This elbow link of a blasting robot, 1,500 a year, swings no more than 250° on the lower arm's reducer and carries a forearm that rolls about its own length. From the roll axis directly above the elbow axis (x forward, y left, z up, mm), the elbow axis lies across at z −200: its reducer seats at y −153 with a 320 spigot and 24 M12 on a 345 circle, and its motor at y 41 with a 95 pilot and four M10 on 200. The forearm's bearings, 190 and 180 outside, have shoulders at x 181 and −90; its motor (95 pilot, four M8 on 145) seats at x −116, y 229, z −34 with the shaft pointing back, and drives a 269 wheel on the roll axis through a gear at y 147, z −22, whose carrier and oil-tight cover both bolt on at x −190, while 2,300 N hangs at x 1,342.

Two crossing axes, two motors and an oil-filled gear case have to keep their places in one stiff body. A cored sand casting in ductile iron gives all of it in one piece. Cores form the hollows, and cut faces have 3 mm of stock.

- **Forearm barrel:** with 271 mm between the shoulders, the hanging load alone puts about 2,300 × (1,342 + 90) / 271 = 12 kN on the front bearing, and the forearm's own weight adds to that. The wall is about 10 mm along the barrel's waist, thins to 8 mm where the elbow's hollow passes beside the bore, and thickens to 14 mm round the front bearing.
- **Bearing seats:** 0.04 mm under size, for a press fit.
- **Elbow:** reducer and motor seats share one line. The reducer's seat is bored to H7, because it centres the gears on the motor's pinion.
- **Gear case:** an open tray at the rear, 48 mm deep, closed by the cover on 14 M6 threads. The ledges for the gear carrier lie in the cover's plane, so both are faced at one height.
- **Stops:** two cast lugs beside the reducer's seat end the elbow's travel.

The part in CadQuery (millimetres):

```python
"""Arm housing."""

import math
import cadquery as cq

STOCK = 3  # machining stock on castings
LEAD = 0.6  # lead-in chamfer of seats and shaft ends
TIGHT = 0.02  # interference of a press fit
DRILL_POINT = 140
PITCH = {3: 0.5, 4: 0.7, 5: 0.8, 6: 1, 8: 1.25, 10: 1.5, 12: 1.75, 16: 2, 30: 2, 13.16: 1.337, 20.96: 1.814, 26.44: 1.814}
G_HALF = 20.96


class Facing:
    def __init__(self, name, side, at, outline, width=0, above=STOCK + 1):
        self.name, self.side, self.at = name, side, at
        self.outline, self.width, self.above = outline, width, above


class Seat:
    def __init__(self, name, side, at, depth, d, centre=(0, 0), fit=True):
        self.name, self.side, self.at = name, side, at
        self.depth, self.d, self.centre, self.fit = depth, d, centre, fit


class Holes:
    def __init__(self, name, side, at, points, d, depth, thread=0, sink=None):
        self.name, self.side, self.at, self.points = name, side, at, points
        self.d, self.depth, self.thread, self.sink = d, depth, thread, sink


def polar(radius, angle, centre=(0, 0)):
    return centre[0] + radius * math.cos(math.radians(angle)), centre[1] + radius * math.sin(math.radians(angle))


def bolt_circle(d, count, first=0, centre=(0, 0)):
    return [polar(d / 2, first + 360 * k / count, centre) for k in range(count)]


def grid(us, vs):
    return [(u, v) for u in us for v in vs]


def disc(d, centre=(0, 0)):
    return [(*centre, d / 2)]


def oblong(u0, u1, v0, v1, r):
    return [(u1 - r, v0 + r, r), (u1 - r, v1 - r, r), (u0 + r, v1 - r, r), (u0 + r, v0 + r, r)]


def rounded(corners):
    """The outline of a polygon (u, v, corner radius), given anticlockwise."""
    circles = []
    for a, (u, v, r), b in zip(corners[-1:] + corners, corners, corners[1:] + corners):
        come, go = math.atan2(v - a[1], u - a[0]), math.atan2(b[1] - v, b[0] - u)
        turn = (go - come + math.pi) % math.tau - math.pi
        r = math.copysign(r, turn)
        circles.append((*polar(r / math.cos(turn / 2), math.degrees(come + turn / 2) + 90, (u, v)), r))
    return circles


def swung(items, angle, centre=(0, 0)):
    """Points or circles turned about the origin, then moved to centre."""
    return [(*polar(math.hypot(u, v), math.degrees(math.atan2(v, u)) + angle, centre), *rest) for u, v, *rest in items]


def grown(outline, by):
    return [(u, v, r + by) for u, v, r in outline]


def arcs(outline):
    """Start, middle and end of the arc on each circle of an outline."""
    normals = [math.degrees(math.atan2(b[1] - a[1], b[0] - a[0]) - math.acos((a[2] - b[2]) / math.dist(a[:2], b[:2])))
               for a, b in zip(outline, outline[1:] + outline)]
    spans = [(come, (go - come) % math.copysign(360, c[2])) for c, come, go in zip(outline, normals[-1:] + normals, normals)]
    return [[polar(c[2], come + span * part, c) for part in (0, 0.5, 1)] for c, (come, span) in zip(outline, spans)]


def tapped(name, side, at, points, d, thread, sink=None):
    """Blind tapped holes, drilled three pitches deeper than their thread."""
    return Holes(name, side, at, points, d, thread + 3 * PITCH[d], thread, sink)


ELBOW_RISE = 200
LARGE_MOTOR = {"circle": 200, "screw": 10, "pilot": 95}
WRIST_MOTOR = {"circle": 145, "screw": 8, "pilot": 95}
REDUCER_3 = {"case": 320, "flange_to": 62, "case_holes": bolt_circle(345, 24, 7.5)}
SPIGOT = 14


def motor_holes(motor, centre=(0, 0)):
    return bolt_circle(motor["circle"], 4, 45, centre)


def square(side, r, centre=(0, 0)):
    return swung(oblong(-side / 2, side / 2, -side / 2, side / 2, r), 0, centre)


def motor_seat(motor, side, at, wall, centre=(0, 0)):
    """Pilot bore and threads for a motor's flange."""
    return [Seat("motor pilot", side, at, wall, motor["pilot"], centre),
            tapped("motor threads", side, at, motor_holes(motor, centre), motor["screw"], 1.5 * motor["screw"] + 2)]


AXIS_3_FACE = -215
AXIS_3 = (0, -ELBOW_RISE)
HOUSING_SEAT = AXIS_3_FACE + REDUCER_3["flange_to"]
MOTOR_3_FACE = 41
MOTOR_4_FACE = -116
HOUSING_NOSE = 260
CASE_JOINT = -190
CASE_FLOOR = -142
PINION_4, MIDDLE_WHEEL = {"module": 1.25, "teeth": 12}, {"module": 1.25, "teeth": 120}
MIDDLE_PINION, WHEEL_4 = {"module": 2.5, "teeth": 13}, {"module": 2.5, "teeth": 106}
GEAR_LINE_4 = -2.5 * 360 / WHEEL_4["teeth"]
MIDDLE_4 = polar(WHEEL_4["module"] * (WHEEL_4["teeth"] + MIDDLE_PINION["teeth"]) / 2, GEAR_LINE_4)
MOTOR_4 = polar(PINION_4["module"] * (PINION_4["teeth"] + MIDDLE_WHEEL["teeth"]) / 2, GEAR_LINE_4, MIDDLE_4)
GEAR_CASE = [(0, 0, 158), (278, -78, 46), (268, 6, 56)]
CASE_SCREW_SPOTS = [*[polar(150, a) for a in (72, 106, 140, 174, 208, 242, 276)], (104, -138), (194, -127), (304, -106), (316, -30), (294, 46), (210, 80), (130, 112)]
CASE_SCREWS = tapped("gear cover threads", "-X", CASE_JOINT, CASE_SCREW_SPOTS, 6, 12)
CASE_DOWELS = [polar(150, 123), (250, -119)]
FRONT_BEARING_X = 181
REAR_BEARING_X = -90
REAR_BOSS_X = CASE_FLOOR - 4
CARRIER_SPOTS = grid((-30, -6), (-91, 91))
CARRIER_SCREWS = tapped("wheel carrier threads", "-X", CASE_JOINT, swung(CARRIER_SPOTS, GEAR_LINE_4, MIDDLE_4), 12, 26)
CARRIER_LEDGES = [swung([(-30, way * 91, 13), (1, way * 89, 11), (1, way * 111, 11), (-34, way * 118, 11)][::way], GEAR_LINE_4, MIDDLE_4) for way in (1, -1)]
HOUSING_SCREWS = tapped("reducer 3 threads", "-Y", HOUSING_SEAT, swung(REDUCER_3["case_holes"], 0, AXIS_3), 12, 21)
SIDE_LID_AT, SIDE_LID_SIZE, CASE_LUG = (196, 0), 104, 166
SIDE_LID_SCREWS = tapped("side lid threads", "+Y", 122, swung(grid((-42, 42), (-42, 42)), 0, SIDE_LID_AT), 6, 11)
GUIDE_AT = (-40, 0)
GUIDE_ANGLE = -55
GUIDE_HOLES = grid((-43, 43), (0,))
GUIDE_SCREWS = tapped("cable guide threads", "+Z", 122, swung(GUIDE_HOLES, GUIDE_ANGLE, GUIDE_AT), 8, 14)
HOSE_CLAMP_4 = tapped("hose clamp thread", "-Z", -124, [(232, 0)], 8, 14)
HOSE_HANGER = tapped("hose hanger thread", "-Z", -291.8, [(0, 24)], 8, 14)
HOUSING_CLAMP = tapped("harness clamp thread", "+Y", 61, [(150, 116)], 8, 12, (22, 6))
HOUSING_PLUG = Holes("oil plug threads", "+Y", -50, [polar(122, a, AXIS_3) for a in (-90, 190)], G_HALF, 28, 28, (30, 14))
HOUSING_CUTS = [
    Facing("reducer 3 face", "-Y", HOUSING_SEAT, disc(382, AXIS_3), 38),
    Seat("reducer 3 pilot", "-Y", HOUSING_SEAT, SPIGOT + 2, REDUCER_3["case"], AXIS_3),
    Facing("motor 3 face", "+Y", MOTOR_3_FACE, square(190, 21, AXIS_3)),
    *motor_seat(LARGE_MOTOR, "+Y", MOTOR_3_FACE, 14, AXIS_3),
    Facing("side lid face", "+Y", SIDE_LID_SCREWS.at, square(SIDE_LID_SIZE + 20, 21, SIDE_LID_AT)),
    Seat("calibration pocket", "+Y", SIDE_LID_SCREWS.at, 8, 70, SIDE_LID_AT, False),
    Facing("gear case joint", "-X", CASE_JOINT, grown(GEAR_CASE, 4), 28),
    Facing("rear bearing boss", "-X", REAR_BOSS_X, disc(212), 26),
    Seat("rear bearing seat", "-X", REAR_BOSS_X, REAR_BEARING_X - REAR_BOSS_X, 180 - 2 * TIGHT),
    *[Facing("wheel carrier ledge", "-X", CASE_JOINT, swung(oblong(-56, 28, v - 28, v + 28, 11), GEAR_LINE_4, MIDDLE_4)) for v in (-100, 100)],
    Facing("nose", "+X", HOUSING_NOSE, disc(226), 30),
    Seat("front bearing seat", "+X", HOUSING_NOSE, HOUSING_NOSE - FRONT_BEARING_X, 190 - 2 * TIGHT),
    Facing("motor 4 face", "+X", MOTOR_4_FACE, square(142, 21, MOTOR_4)),
    *motor_seat(WRIST_MOTOR, "+X", MOTOR_4_FACE, 12, MOTOR_4),
    Facing("top pad", "+Z", GUIDE_SCREWS.at, oblong(-112, 72, -66, 66, 11)),
    Facing("equipment lug", "+Z", 146, oblong(120, 180, -72, 72, 11), 0, 16),
    tapped("equipment threads", "+Z", 146, grid((150,), (-36, 36)), 12, 16),
    *[tapped("equipment thread", side, way * 63, [(150, 129)], 8, 12) for side, way in (("+Y", 1), ("-Y", -1))],
    tapped("lifting eye thread", "+Z", GUIDE_SCREWS.at, [(30, 28)], 12, 16),
    tapped("cable package threads", "+Z", CASE_LUG, grid((-168,), (-14, 14)), 6, 10),
    Holes("dowel holes", "-X", CASE_JOINT, CASE_DOWELS, 6, 11),
    CASE_SCREWS, CARRIER_SCREWS, HOUSING_SCREWS, SIDE_LID_SCREWS, GUIDE_SCREWS, HOSE_CLAMP_4, HOSE_HANGER, HOUSING_CLAMP, HOUSING_PLUG,
]


def point(axis, at, spot=(0, 0)):
    u, v = spot[:2]
    return cq.Vector(*{"X": (at, u, v), "Y": (u, at, v), "Z": (u, v, at)}[axis[-1]])


def outward(side):
    return point(side, -1 if side[0] == "-" else 1)


def on(side, at, spot=(0, 0), turn=0):
    """The place on a face whose z points out of that side."""
    plane = cq.Plane(point(side, at, spot), point(side, 0, (1, 0)), outward(side))
    return cq.Location(plane) * cq.Location((0, 0, 0), (0, 0, 1), turn)


def heads(holes):
    """The places of the screws in a pattern of holes."""
    return [on(holes.side, holes.at, spot) for spot in holes.points]


def sketch(axis, at, outline):
    """The closed wire of an outline, across an axis."""
    plane = {"X": "YZ", "Y": "XZ", "Z": "XY"}[axis[-1]]
    (start, middle, end), *others = arcs(outline)
    drawn = cq.Workplane(plane, origin=point(axis, at).toTuple()).moveTo(*start).threePointArc(middle, end)
    for start, middle, end in others:
        drawn = drawn.lineTo(*start).threePointArc(middle, end)
    return drawn.close().val()


def prism(axis, outline, start, end):
    face = cq.Face.makeFromWires(sketch(axis, start, outline))
    return cq.Workplane(obj=cq.Solid.extrudeLinear(face, point(axis, end - start)))


def pad(axis, outline, levels):
    """A drafted pad or pocket through levels (place along the axis, inset of the outline, edge radius)."""
    lump = cq.Workplane(obj=cq.Solid.makeLoft([sketch(axis, at, grown(outline, -inset)) for at, inset, _ in levels], True))
    for at, _, radius in levels:
        if radius:
            lump = lump.edges().filter(lambda e: abs(e.Center().dot(outward(axis)) - at) < 1e-3).fillet(radius)
    return lump


def spun(profile):
    """A solid of revolution about Z through (radius, z) or (radius, z, corner radius)."""
    corners = [p[:2] for p in profile]
    half = cq.Sketch().polygon(corners + corners[:1])
    for r, z, radius in (p for p in profile if len(p) > 2):
        half = half.vertices(cq.selectors.NearestToPointSelector((r, z, 0))).fillet(radius).reset()
    return cq.Workplane("XZ").placeSketch(half).revolve(360, (0, 0, 0), (0, 1, 0)).val()


def barrel(axis, profile, centre=(0, 0)):
    """A revolved feature along an axis."""
    return cq.Workplane(obj=spun(profile).moved(on(axis, 0, centre, 37)))


def boss(axis, d, root, top, centre=(0, 0)):
    """A round boss or cored hole, d across at its top, with three degrees of draft."""
    return barrel(axis, [(0, root), (d / 2 + abs(top - root) / 20, root), (d / 2, top, 2), (0, top)], centre)


def rod(axis, d, start, end, centre=(0, 0)):
    return barrel(axis, [(0, start), (d / 2, start), (d / 2, end), (0, end)], centre)


def tap_drill(d):
    return round((d - PITCH[d]) * 20) / 20


def point_length(d):
    """Drills over 25 mm are flat-ended."""
    return d / 2 / math.tan(math.radians(DRILL_POINT / 2)) * (d <= 25)


def hole_profile(holes):
    r = holes.d / 2
    core = tap_drill(holes.d) / 2 if 0 < holes.thread < holes.depth else r
    mouth = [(0, holes.sink[1]), (holes.sink[0] / 2, holes.sink[1]), (holes.sink[0] / 2, 0), (r, 0)] if holes.sink else [(0, 0.5), (r, 0.5)]
    step = [(r, -holes.thread), (core, -holes.thread)] if core < r else []
    return mouth + step + [(core, -holes.depth), (0, -holes.depth - point_length(2 * core))]


def cutters(f):
    """What a machined feature takes away."""
    if isinstance(f, Holes):
        drill = spun(hole_profile(f))
        return [drill.moved(place) for place in heads(f)]
    if isinstance(f, Seat):
        r = f.d / 2
        mouth = [(r + LEAD + 0.2, 0.2), (r, -LEAD)] if f.fit else [(r, 0.2)]
        return [spun([(0, 0.2), *mouth, (r, -f.depth), (0, -f.depth)]).moved(on(f.side, f.at, f.centre, 23))]
    if len(f.outline) == 1:
        r = f.outline[0][2]
        ring = spun([(r - f.width, 0), (r, 0), (r, f.above), (r - f.width, f.above)])
        return [ring.moved(on(f.side, f.at, f.outline[0], 23))]
    return [prism(f.side, f.outline, f.at, f.at + (-f.above if f.side[0] == "-" else f.above)).val()]


def machine(piece, features):
    """Cuts faces, then seats, then holes from a piece."""
    for kind in (Facing, Seat, Holes):
        solids = [solid for f in features if isinstance(f, kind) for solid in cutters(f)]
        piece = cq.Workplane(obj=piece.val().cut(*solids).clean())
    return piece


def housing_body():
    body = (
        barrel("X", [(0, -150), (141, -150), (141, -132), (111, -128, 6), (102, -100, 60), (98, 90, 200), (109, 170, 100), (109, HOUSING_NOSE + STOCK), (0, HOUSING_NOSE + STOCK)])
        .union(barrel("Y", [(0, HOUSING_SEAT - STOCK), (188, HOUSING_SEAT - STOCK), (189, -120, 8), (169, -112, 8), (167, -80, 14), (146, -60, 14), (76, -52, 16), (66, 0), (64, 20), (0, 20)], AXIS_3))
        .union(pad("Y", square(184, 26, AXIS_3), [(-64, 20, 0), (8, 0, 0), (MOTOR_3_FACE + STOCK, 1, 0)]))
        .union(pad("Y", rounded([(-135, -40, 10), (-70, -170, 10), (85, -170, 10), (215, -60, 10)]), [(-56, 2, 6), (0, 0, 0), (30, 2, 6)]))  # saddle under the tube
        .union(pad("X", GEAR_CASE, [(CASE_JOINT - STOCK, 0, 0), (-168, 0, 0), (CASE_FLOOR + 11, 8, 10)]))
        .union(pad("X", square(134, 20, MOTOR_4), [(CASE_FLOOR + 3, 0, 0), (MOTOR_4_FACE + STOCK, 1, 0)]))
        .union(pad("Y", square(SIDE_LID_SIZE + 6, 14, SIDE_LID_AT), [(70, 0, 0), (SIDE_LID_SCREWS.at + STOCK, 2, 0)]))
        .union(pad("Z", oblong(-108, 66, -60, 60, 14), [(70, 0, 0), (GUIDE_SCREWS.at + STOCK, 3, 0)]))
        .union(pad("Z", oblong(126, 174, -66, 66, 14), [(70, 0, 0), (149, 4, 5)]))  # equipment lug
        .union(pad("Z", oblong(-184, -150, -28, 28, 6), [(146, 0, 0), (CASE_LUG, 1, 2)]))
        .union(boss("Y", 30, 90, 110, (112, -22)))
        .union(boss("Z", 26, -95, HOSE_CLAMP_4.at, HOSE_CLAMP_4.points[0]))
    )
    for spot in HOUSING_PLUG.points:
        body = body.union(boss("Y", 38, -70, HOUSING_PLUG.at + STOCK, spot))
    for angle in (-22, 38):  # stops that meet the axis 3 dampers
        body = body.union(pad("Y", swung([(242, -6, 8), (242, 6, 8), (166, 0, 42)], angle, AXIS_3), [(-150, 0, 0), (-118, 1, 5)]))
        body = body.union(pad("Y", swung(oblong(218, 250, -14, 14, 8), angle, AXIS_3), [(-184, 1, 4), (-150, 0, 0)]))
    return body


def housing_room():
    room = pad("X", GEAR_CASE, [(CASE_JOINT - 20, 18, 0), (CASE_FLOOR, 19, 5)])
    room = room.cut(boss("X", 202, CASE_FLOOR + 8, REAR_BOSS_X - STOCK))
    for ledge in CARRIER_LEDGES:
        room = room.cut(prism("X", ledge, CASE_JOINT - STOCK, CASE_FLOOR + 8))
    return (
        room
        .union(rod("X", WRIST_MOTOR["pilot"] - 2 * STOCK, CASE_FLOOR - 5, MOTOR_4_FACE + 20, MOTOR_4))
        .union(barrel("X", [(0, -170), (83, -170), (83, REAR_BEARING_X + 12), (89, REAR_BEARING_X + 20), (88, FRONT_BEARING_X - 20), (88, 285), (0, 285)]))
        .union(barrel("Y", [(0, -175), (157, -175), (157, -91, 3), (139, -89, 3), (137, -70, 8), (58, -64, 14), (52, 14, 4), (44.5, 20), (44.5, 65), (0, 65)], AXIS_3))
    )


housing = housing_body().cut(housing_room())

result = machine(housing, HOUSING_CUTS)
```
